Wheels and belt lock on the front of a welding carriage need a guard against sparks and fingers. Measure from the ground under the carriage's middle, x along travel, y toward the front.

It fixes to the chassis ends at x ±76, where M5 threads sit at y 37, z 39.5 and 57.5. The wheels are 60 mm across at x ±44, and their screw heads reach y 68.4. At each end a square bar, z 15.5 to 30.5, slides forward as far as y 61.5. Slide plates pass at x ±89. The motor plate's front edge is at y 50; it overhangs the left end with its underside at z 63.5. A battery socket overhangs the front at z 68.5. The rear cover's edges lie at y -31, and the ends should be closed up to them.

It comes off for belt service, after both slides, whose plates cover its screws in every position. 300 a year.

Sparks and knocks decide the material: 2.5 mm DC01 steel, laser-cut, bent and powder coated. It needs no tooling.

One sheet forms the front wall at y 83, a roof and two end flanges. The wall's inner face is 12 mm clear of the wheel screws. The roof's top is at z 67.5, 1 mm under the socket, and its edge stops 4 mm from the motor plate. The roof is 143 mm long and ends short of the flanges, so the folds don't run into each other.

The flanges reach back to y -30 and leave a 1 mm gap to the rear cover. Below z 33.5 they are cut back to y 64, which lets the sliding bars pass with 2.5 mm to spare. They stop at z 63.5, level with the motor plate's underside.

By itself, the cover doesn't keep fingers out at the ends. The tyres lie at y 52 to 67, so the cut-back leaves 12 mm of their width bare, in a gap 14 mm wide between chassis and flange, just where a wheel runs onto the plate. The bars slide back to y 38.75 and don't fill it. The bars' designer is asked for a 1.5 mm steel shutter on each bar's front end, just outside the flange at x 79.5 to 81 and from z 7.5 to 33.5, that reaches 28 mm ahead of the bar and 12 mm back under it. With the bar fully back it still reaches y 66.75, and with the bar fully forward it starts at y 49.5, so it spans the gap in every position. The bars don't have these shutters yet, and the cover isn't to be made before they do.

Bends scatter and paint adds thickness, so the flanges stand 0.15 mm off the chassis and the M5 screws get 6 mm holes. The hem is 7.5 mm above the ground.

The model, in CadQuery:

```python
"""Front cover."""

import cadquery as cq

WHEEL_D = 60
AXLE_Z = WHEEL_D / 2
CHASSIS_L = 152
CHASSIS_TOP = 63.5
END_X = CHASSIS_L / 2
COVER_SCREW_Y, COVER_SCREW_Z = 37, (39.5, 57.5)
SHEET, BEND_R = 2.5, 2.5
BEND_OUT = SHEET + BEND_R
COVER_HEM, COVER_NOTCH_Z, COVER_ROOF_L, COVER_CORNER = 7.5, 33.5, 143, 2
COVER_X, COVER_HOLE = END_X + 0.15, 6  # inside the flanges, and their screw holes: room for the bends' scatter and the paint

# A wheel cover, measured outward from the carriage's middle: wall, notch, tip of the tabs and edge of the roof; then its height.
FRONT_COVER = (83, 64, -30, 54, 67.5)


def block(length, y0, y1, z0, z1):
    """A block centred on x, between the given y and z."""
    return cq.Workplane("XY", origin=(0, y0, z0)).box(length, y1 - y0, z1 - z0, centered=(True, False, False))


wall, notch, tip, roof, top = FRONT_COVER
shoulder = top - BEND_OUT

# The wall, with a flange bent back at each end
inside = block(2 * COVER_X, tip, wall - SHEET, COVER_HEM, CHASSIS_TOP).edges("|Z and >Y").fillet(BEND_R)
wall_sheet = (
    block(2 * (COVER_X + SHEET), tip, wall, COVER_HEM, CHASSIS_TOP)
    .edges("|Z and >Y").fillet(BEND_OUT)
    .cut(inside)
)

# The outline (y, z) of each end flange, from the wall's foot to its head
side = (
    cq.Workplane("YZ")
    .polyline([
        (wall, COVER_HEM),
        (notch, COVER_HEM),
        (notch, COVER_NOTCH_Z),
        (tip, COVER_NOTCH_Z),
        (tip, CHASSIS_TOP),
        (roof - 1, CHASSIS_TOP),
        (roof, shoulder),
        (wall, shoulder),
    ])
    .close()
    .extrude(CHASSIS_L, both=True)
    .edges("|X")
    .filter(lambda e: round(e.Center().y, 3) in (notch, tip))
    .fillet(COVER_CORNER)
)

# The roof, bent over from the wall
under = block(COVER_ROOF_L, roof, wall - SHEET, AXLE_Z, top - SHEET).edges("|X and >Y and >Z").fillet(BEND_R)
roof_sheet = (
    block(COVER_ROOF_L, roof, wall, AXLE_Z, top)
    .edges("|X and >Y and >Z").fillet(BEND_OUT)
    .cut(under)
)

# Screw holes through both flanges
screws = (
    cq.Workplane("YZ")
    .pushPoints([(COVER_SCREW_Y, z) for z in COVER_SCREW_Z])
    .circle(COVER_HOLE / 2)
    .extrude(CHASSIS_L, both=True)
)

result = wall_sheet.intersect(side).union(roof_sheet).cut(screws)
```
